Design the joint on top of a telephone's column that lets the speaking head tilt. The datum is the tilt axis, which is horizontal and crosses the column's axis.

- Column: brass tube, 18 mm outside, 15 mm bore, ending 17 mm below the datum. A 2 mm pin through the back of its wall, 24 mm below the datum, fixes the direction.
- Head: it hangs on a tongue 4 mm thick with a 12 mm radius round the axis. The tongue's stops need a flat floor 11.2 mm below the datum.
- A wave washer beside the tongue takes up the play and wants grease or oil now and then.
- Pivot screw: 5 mm shank, M4 end; its shoulder pulls up against the far side of the tongue's space.
- The hook lever's tail, 3 mm wide, stops upwards against this part, 31 mm below the datum and 2.5 to 6 mm from the column's axis, with up to 390 N.
- Someone may push the head with 50 N, 57 mm above the datum.
- Yearly need: 800.

A ball of 12 mm radius matches the tongue, so the joint looks whole at any tilt. A 4.2 mm slot takes the 4 mm tongue, and its floor, 11.2 mm down, is the stop. The near cheek is bored 5.1 mm for the shank and has a flat for the screw's head; the far cheek is tapped M4.

Below the neck, a 14.8 mm spigot goes 14 mm into the tube. Its end is the lever's stop: 390 N over 650 mm² of solder is only 0.6 MPa. A 2.05 mm hole takes the locating pin.

The 50 N push gives 3.4 Nm at the slot's floor. Even if the two cheeks alone carried all of it, they would see only about 40 MPa. Free-cutting brass carries that. It is turned from bar, then slit, and soft-soldered rather than brazed, so the cheeks keep their hardness. A 1.2 mm oil hole runs toward the ball's centre and opens in the slot; drilled square to the surface before slitting, it doesn't wander.

CAD program (FreeCAD, mm):

```python
"""Knuckle."""

import math

import FreeCAD as App
import Part
from FreeCAD import Vector

shaft_d, shaft_top = 18, 231
shaft_wall = 1.5
braze_play = 0.1
shaft_bore = shaft_d - 2 * shaft_wall
ball_r, ball_z, cheek_x, slot_w, slot_floor = 12, 248, 10.7, 4.2, 11.2
spigot_r, spigot_l = shaft_bore / 2 - braze_play, 14  # its end stops the hook's tail
cap_z = shaft_top - ball_z
dowel_l = 6
dowel_hole = 2.05
dowel_z = shaft_top - spigot_l / 2
tilt_d = 5
tilt_thread = 4
oil_d, oil_rise, oil_side = 1.2, 13, 25  # a hole in the front of the near cheek
tilt_hole = tilt_d + 0.1  # in the near cheek and the tongue

origin = Vector(0, 0, 0)
x_axis, y_axis, z_axis = Vector(1, 0, 0), Vector(0, 1, 0), Vector(0, 0, 1)

# the neck is a hollow arc of radius neck_r
neck_r = 3
neck_start, neck_end = Vector(6.9, 0, -14.1), Vector(7.2, 0, -9.6)
chord = neck_end - neck_start
sagitta = neck_r - math.sqrt(neck_r**2 - (chord.Length / 2) ** 2)
inward = Vector(-chord.z, 0, chord.x).normalize()
neck_mid = (neck_start + neck_end) * 0.5 + inward * sagitta

ball_top = Vector(0, 0, ball_r)
outline = Part.makePolygon([
    ball_top,
    Vector(0, 0, cap_z - spigot_l),
    Vector(spigot_r - 0.5, 0, cap_z - spigot_l),
    Vector(spigot_r, 0, cap_z - spigot_l + 0.5),
    Vector(spigot_r, 0, cap_z),
    Vector(shaft_d / 2, 0, cap_z),
    Vector(shaft_d / 2, 0, cap_z + 0.7),
    neck_start,
])
neck = Part.Arc(neck_start, neck_mid, neck_end).toShape()
ball = Part.Arc(neck_end, Vector(ball_r, 0, 0), ball_top).toShape()
profile = Part.Face(Part.Wire(outline.Edges + [neck, ball]))

# turned so that the seam of the ball falls in the slot
knuckle = profile.revolve(origin, z_axis, 360).rotated(origin, z_axis, -90)

slot = Part.makeBox(
    slot_w, 2 * shaft_d, slot_floor + shaft_d, Vector(-slot_w / 2, -shaft_d, -slot_floor)
)
cheek = Part.makeBox(
    shaft_d - cheek_x, shaft_d, shaft_d, Vector(-shaft_d, -shaft_d / 2, -shaft_d / 2)
)
tilt = Part.makeCylinder(tilt_hole / 2, shaft_d, origin, -x_axis)
thread = Part.makeCylinder(tilt_thread / 2, shaft_d, origin, x_axis)

# it points at the ball's centre, and opens in the slot onto the wave washer and the screw
oil = (
    Part.makeCylinder(oil_d / 2, shaft_d)
    .rotated(origin, y_axis, -oil_side)
    .rotated(origin, x_axis, 90 - oil_rise)
)

dowel = Part.makeCylinder(
    dowel_hole / 2,
    shaft_d / 2 + dowel_l,
    Vector(0, shaft_d / 2 - dowel_l, dowel_z - ball_z),
    y_axis,
)

result = knuckle.cut(slot).cut(cheek).cut(tilt).cut(thread).cut(oil).cut(dowel)
Part.show(result)
```
